Two sliding doors close the cupboard under a solvent bench. This part guides their top edges; the lower track carries their weight.

It hangs under a 38 mm wide rail. Measure from the rail's middle. Four M5 threads in the rail sit at 140 and 420 mm to each side, 9 mm behind the centre line.

Each door is 2 mm sheet, 458 mm long, about 2 kg. The left one runs 9 mm ahead of the centre line and the right one 2 mm ahead. Shut, their centres are 225 mm left and right; each slides 400 mm towards the other side and must stop at both ends.

Seated, a door's top edge is 8 mm below the rail. Its bottom edge sits in a 4 mm deep groove, and the door must lift out by hand without tools. Expect solvent splashes and painted steel edges sliding daily. Quantity: 40 a year.

Static-dissipative UHMW-PE, filled with carbon, slides against painted or bare steel without grease and stands up to these solvents. A 940 × 38 × 12 mm strip matches the rail's width, and a router cuts the grooves, holes and outline from sheet.

Each groove is 3 mm wide for a 2 mm door. The strip reaches 4 mm below the door's top edge, so that is the overlap that guides it. The groove is 9 mm deep, which leaves 5 mm above the door. Lifted by that much, the door clears its 4 mm lower groove by 1 mm and swings out. Over the groove, 3 mm of plastic remains.

The grooves are closed at both ends and so stop the doors. A cutter leaves round ends, which a square door corner meets early, so the overall length is 858.8 mm for 458 + 400 mm of door and travel.

The grooves are 7 mm apart, with a 4 mm wall between them. The 6.6 mm screw holes give the M5 screws room to find their threads.

The carbon is there to earth the doors. Plain UHMW-PE puts over 1 TΩ between a steel door and the frame, so the door can charge up as it slides and then spark beside solvent vapour. Each door needs less than 100 MΩ to the earthed frame. Carbon also stays in the plastic, where solvent can wash out an antistatic additive.

This track can't do it alone, because a door may hang clear of the walls of its upper groove; its weight always keeps it on the lower track. The lower track's designer is therefore asked for the same grade, and the doors' designer to leave the 4 mm that sit in the grooves, along the top and bottom edges, unpainted. Without both, the doors can still charge up. An insulation tester between each door and the frame checks the 100 MΩ on every bench.

The part in CadQuery (millimetres):

```python
"""Upper track, drawn upside down: z = 0 lies against the rail, the grooves open upward, x runs to the left and y to the back."""

from math import sqrt
import cadquery as cq

PLATE = 2
CLEAR = {4: 4.5, 5: 5.5, 6: 6.6, 12: 12.5, 16: 16.5, 22: 22.5, 63: 63.5}
TUBE = 38
FOOT_PLATE, FOOT_Z = (60, TUBE, 16), 20
RAIL_ZS = (FOOT_Z + FOOT_PLATE[2] + TUBE / 2, 384)
POST_L = RAIL_ZS[1] - RAIL_ZS[0] - TUBE
TRACK = (940, TUBE, 12)  # carbon-filled, static-dissipative UHMW-PE, to earth the doors
GROOVE_W, GROOVE_DEPTH, DOOR_LIFT, GROOVE_YS = 3, 4, 5, (-9, -2)  # lifted, a door swings out over its lower track
TRACK_HOLES = [(x, 9) for x in (-420, -140, 140, 420)]
DOOR = (458, POST_L - 2 * (TRACK[2] - GROOVE_DEPTH), PLATE)
DOOR_X, DOOR_TRAVEL = 225, 400
GROOVE_L = DOOR[0] + DOOR_TRAVEL - sqrt(GROOVE_W ** 2 - DOOR[2] ** 2)
LOWER_GROOVES = [(s * (DOOR_X - DOOR_TRAVEL / 2), y) for s, y in zip((-1, 1), GROOVE_YS)]
UPPER_GROOVES = [(-x, y) for x, y in LOWER_GROOVES]
grooves = UPPER_GROOVES
depth = GROOVE_DEPTH + DOOR_LIFT

# The round groove ends stop the doors at their corners
result = (
    cq.Workplane("XY")
    .box(*TRACK, centered=(True, True, False))
    .faces(">Z")
    .workplane(origin=(0, 0, TRACK[2]))
    .pushPoints(grooves)
    .slot2D(GROOVE_L + GROOVE_W, GROOVE_W)
    .cutBlind(-depth)
    .pushPoints(TRACK_HOLES)
    .hole(CLEAR[6])
)
```
